This is the left hind leg of a hopping toy frog; it swings on a driven hip axle and kicks. The datum is the hip axis, and "out" is measured from the body's middle plane. Positions are for the stretched leg.

1. The axle is a steel hexagon, 2.5 across flats, with two corners near level. It ends 20 out. A sleeve on it ends 15 out and locates the leg.
2. The body's flank lies 14.6 out. Round the axle it has a thrust face 7.1 across, 14.8 out, which faces the leg's boss and keeps the hip in place sideways. Outside the leg's recess, ahead and above, the body reaches 15.9 out.
3. A peg 3.3 mm across stands on the flank, 19.3 ahead and 5.3 above, and ends 18.1 out. It must stop the leg when stretched and after 30 degrees of folding, tip upward.
4. A rubber foot is centred 6.5 ahead, 15.2 below and 15.9 out. Its 1.5 x 3.1 pocket, 6.1 deep, opens rearward and 28 degrees up.
5. The leg passes 640 N mm to the axle, from a finger's 20 N.
6. It is pushed on by hand and stays.
7. It looks like a frog's folded leg and stays within 25 out. 100,000 a year.

Thigh and shank are one polycarbonate moulding, so no joint lies between foot and axle. The thigh is a hollow half ellipsoid, 40.8 x 19.5 mm, with a 1.4 wall. It stands 5.9 proud of a rim 16.8 out, so it ends 22.7 out. Shallow grooves mark its face.

The shank is a blade 1.8 thick, from 15 to 16.8 out, which clears the flank by 0.4. Its end is 3.4 wide, so the rubber pocket stretches 0.3 each way.

A 5.8 mm boss holds the hexagon socket, 5.25 deep, so the boss meets the sleeve before the axle meets the floor. The boss's end then runs 0.2 off the body's thrust face. The socket is 2.52 across flats and slides freely at first. Near the floor, crush ribs grip three flats; they stand in pairs close to the corners, where they resist turning best.

Two pads inside the thigh face the peg, one for each end of the swing. At a stop, 640 N mm on a 20 mm radius is 32 N, taken there and not by the axle.

The part in CadQuery (millimetres):

```python
"""Left hind leg."""

import math
import cadquery as cq


def polar(centre, radius, angle):
    return (centre[0] + radius * math.cos(math.radians(angle)), centre[1] + radius * math.sin(math.radians(angle)))


def slope(angle):
    return math.tan(math.radians(angle))


def strip(start, length, angle, width):
    """The clockwise corners of a strip that runs from start at that angle."""
    end = polar(start, length, angle)
    return [polar(start, width / 2, angle + 90), polar(end, width / 2, angle + 90), polar(end, width / 2, angle - 90), polar(start, width / 2, angle - 90)]


BOSS_DRAFT = 0.6
FORELEG_CORNER_R = 0.7
PRESS = 0.1
CRUSH_RIB_R = 0.3
HEX_SLIP, RIB_SPREAD = 0.02, 0.9  # on the hip axle the ribs stand in pairs, close to the hexagon's corners, so they take torque without play
SOCKET_RIB_L = 2  # from the floor of a leg's socket, where the dome backs the boss; before them the axle slides
LEAD_IN = 0.3
HIP = (23.8, 18.6)  # rearward and up, from an origin on the ground; HEEL and FOOT_AT count from there too
HIP_LIMIT = 30
THIGH_L, THIGH_W, THIGH_H = 40.8, 19.5, 5.9
THIGH_WALL = 1.4
THIGH_SUNK = 0.6  # the ellipsoid's middle lies behind the rim, for draft
THIGH_TILT = -0.5
THIGH_HIP = 11.7  # from its middle to the axle
THIGH_BOSS_D, THIGH_RIB_W = 5.8, 1.1
GROOVES, GROOVE_PITCH, GROOVE_SHIFT = 5, 6.5, -0.6
GROOVE_W, GROOVE_DEPTH, GROOVE_RIM = 0.8, 0.2, 0.6
SHANK_IN, SHANK_T = 15, 1.8
SHANK_SLOPE = 28
SHANK_ROOT = [(3.7, -4.4), (-3, -7)]  # from the hip: the shank grows out of the thigh's rim, and a rib ties it to the boss
SHANK_EDGE_R, ANKLE_GAP = 0.4, 0.4
HEEL, HEEL_R = (28.6, 8.2), 1.2
FOOT_R = 3.4
FOOT_AT = (17.3, FOOT_R)
FOOT_BARREL = 1.9
FOOT_GROOVE = 0.8
FOOT_RIM = 1.6
FOOT_BACK = FOOT_BARREL + FOOT_GROOVE + FOOT_RIM
TOE_W, TOE_L = 3.4, 1.8  # the shank's peg, and how far it reaches past the middle of the foot's ball
TOE = strip(polar((FOOT_AT[0] - HIP[0], FOOT_AT[1] - HIP[1]), -TOE_L, SHANK_SLOPE), TOE_L + FOOT_BACK + ANKLE_GAP, SHANK_SLOPE, TOE_W)
PEG_REACH, PEG_D, PEG_IN, PEG_DRAFT = 20, 3.3, 1.3, 3  # from the hip; into the thigh
STOP_PAD_W = 1.6
AXLE_AF, AXLE_L, AXLE_END_ROOM = 2.5, 40, 0.25  # drawn hexagon wire; the legs stop on the axle's sleeve, not on the axle's ends


def ribbed_hole(depth):
    """A hole that fits the axle's hexagon, and grips three of its flats by a pair of crush ribs each without straining the boss."""
    reach = (AXLE_AF - PRESS) / 2 + CRUSH_RIB_R
    centres = [polar(polar((0, 0), reach, angle), side * RIB_SPREAD / 2, angle + 90) for angle in (30, 150, 270) for side in (1, -1)]
    crush_ribs = (
        cq.Workplane("XY", origin=(0, 0, depth - SOCKET_RIB_L - SHANK_T))
        .pushPoints(centres)
        .circle(CRUSH_RIB_R)
        .extrude(SOCKET_RIB_L)
    )
    return (
        cq.Workplane("XY", origin=(0, 0, -SHANK_T))
        .polygon(6, (AXLE_AF + HEX_SLIP) / math.cos(math.pi / 6))
        .extrude(depth)
        .cut(crush_ribs)
    )


def thigh_dome(less):
    """The thigh's ellipsoid, smaller by that much all round. The rim lies on z = 0, the hip on the z axis."""
    high = THIGH_H + THIGH_SUNK
    grow = 1 / math.sqrt(1 - (THIGH_SUNK / high) ** 2)
    ball = cq.Workplane("XY").sphere(1).rotate((0, 0, 0), (0, 1, 0), 90).val()
    a, b, c = THIGH_L / 2 * grow - less, THIGH_W / 2 * grow - less, high - less
    stretch = cq.Matrix([[a, 0, 0, -THIGH_HIP], [0, b, 0, 0], [0, 0, c, -THIGH_SUNK], [0, 0, 0, 1]])
    return cq.Workplane(obj=ball.transformGeometry(stretch))


def upper_half(dome):
    return dome.intersect(cq.Workplane("XY").box(2 * THIGH_L, 2 * THIGH_L, 2 * THIGH_H, centered=(True, True, False)))


def below_rim(half_dome, depth):
    """The prism that continues a halved dome downward."""
    rim = half_dome.faces("<Z").val()
    return cq.Workplane(obj=cq.Solid.extrudeLinear(rim, cq.Vector(0, 0, -depth)))


def drafted_strip(start, length, angle, width, z, height, draft):
    """A strip that starts at z and widens upward on all sides."""
    grow = height * slope(draft)
    return (
        cq.Workplane("XY", origin=(0, 0, z))
        .polyline(strip(start, length, angle, width)[::-1])
        .close()
        .workplane(offset=height)
        .polyline(strip(polar(start, -grow, angle), length + 2 * grow, angle, width + 2 * grow)[::-1])
        .close()
        .loft(ruled=True)
    )


def shank_outline():
    """Drawn about the hip, along the thigh."""
    toe_top, ankle_top, ankle, toe = TOE
    heel = (HEEL[0] - HIP[0], HEEL[1] - HIP[1])
    blade = cq.Sketch().polygon([toe_top, toe, ankle, heel, *SHANK_ROOT, ankle_top, toe_top])
    corners = [(heel, HEEL_R)] + [(p, FORELEG_CORNER_R) for p in (*TOE, *SHANK_ROOT)]
    for (x, y), radius in corners:
        blade = blade.reset().vertices(cq.selectors.NearestToPointSelector((x, y, 0))).fillet(radius)
    return blade.reset().moved(cq.Location((0, 0, 0), (0, 0, 1), -THIGH_TILT))


def make_left_hind_leg():
    """Thigh and shank in one, with a socket for the axle. The boss's end stops on the axle's sleeve.

    The hip axis is the z axis, and z = 0 is the thigh's rim, 16.8 out; z points outward, x rearward and y up.
    The thigh is drawn level; on the frog it is tilted by 0.5 degrees, tip upward.
    """
    socket_depth = AXLE_L / 2 + AXLE_END_ROOM - SHANK_IN
    outline = shank_outline()

    grid = (
        cq.Workplane("XY", origin=(GROOVE_SHIFT - THIGH_HIP, 0, GROOVE_RIM))
        .rect(THIGH_L + 4, GROOVE_W)
        .extrude(THIGH_H)
        .rarray(GROOVE_PITCH, 1, GROOVES, 1)
        .rect(GROOVE_W, THIGH_W + 2)
        .extrude(THIGH_H)
        .cut(thigh_dome(GROOVE_DEPTH))
    )

    boss = cq.Solid.makeCone(
        THIGH_BOSS_D / 2, THIGH_BOSS_D / 2 + 2 * THIGH_H * slope(BOSS_DRAFT), 2 * THIGH_H, cq.Vector(0, 0, -SHANK_T), cq.Vector(0, 0, 1)
    )
    ribs = cq.Workplane(obj=boss).union(
        drafted_strip((0, 0), -SHANK_ROOT[1][1], -90, THIGH_RIB_W, SHANK_EDGE_R + 0.1 - SHANK_T, 2 * THIGH_H, BOSS_DRAFT)
    )
    for way in (1, -1):  # the pads that meet the peg
        peg, outward = polar((0, 0), PEG_REACH, 180 - way * HIP_LIMIT / 2), way * (90 - HIP_LIMIT / 2)
        pad_start = polar(peg, PEG_D / 2 + PEG_IN * slope(PEG_DRAFT), outward)
        ribs = ribs.union(drafted_strip(pad_start, 2, outward, STOP_PAD_W, 0, THIGH_H, PEG_DRAFT))

    under_dome = upper_half(thigh_dome(THIGH_WALL / 2))
    under_dome = under_dome.union(below_rim(under_dome, SHANK_T))

    thigh = upper_half(thigh_dome(0))
    hollow = thigh_dome(THIGH_WALL).cut(cq.Workplane("XY").placeSketch(outline).extrude(THIGH_H, both=True))

    shank = cq.Workplane("XY").placeSketch(outline).extrude(-SHANK_T).faces("|Z").edges().fillet(SHANK_EDGE_R)
    # square-edged where it lies under the thigh
    shank = shank.union(cq.Workplane("XY").placeSketch(outline).extrude(-SHANK_T / 2).intersect(below_rim(thigh, SHANK_T / 2)))

    lead_in = cq.Solid.makeCone(
        AXLE_AF / 2 + LEAD_IN, AXLE_AF / 2 - LEAD_IN, 2 * LEAD_IN, cq.Vector(0, 0, -SHANK_T), cq.Vector(0, 0, 1)
    )
    return (
        thigh.cut(grid)
        .cut(hollow)
        .union(shank)
        .union(ribs.intersect(under_dome))
        .cut(cq.Workplane(obj=lead_in))
        .cut(ribbed_hole(socket_depth))
    )


result = make_left_hind_leg()
```
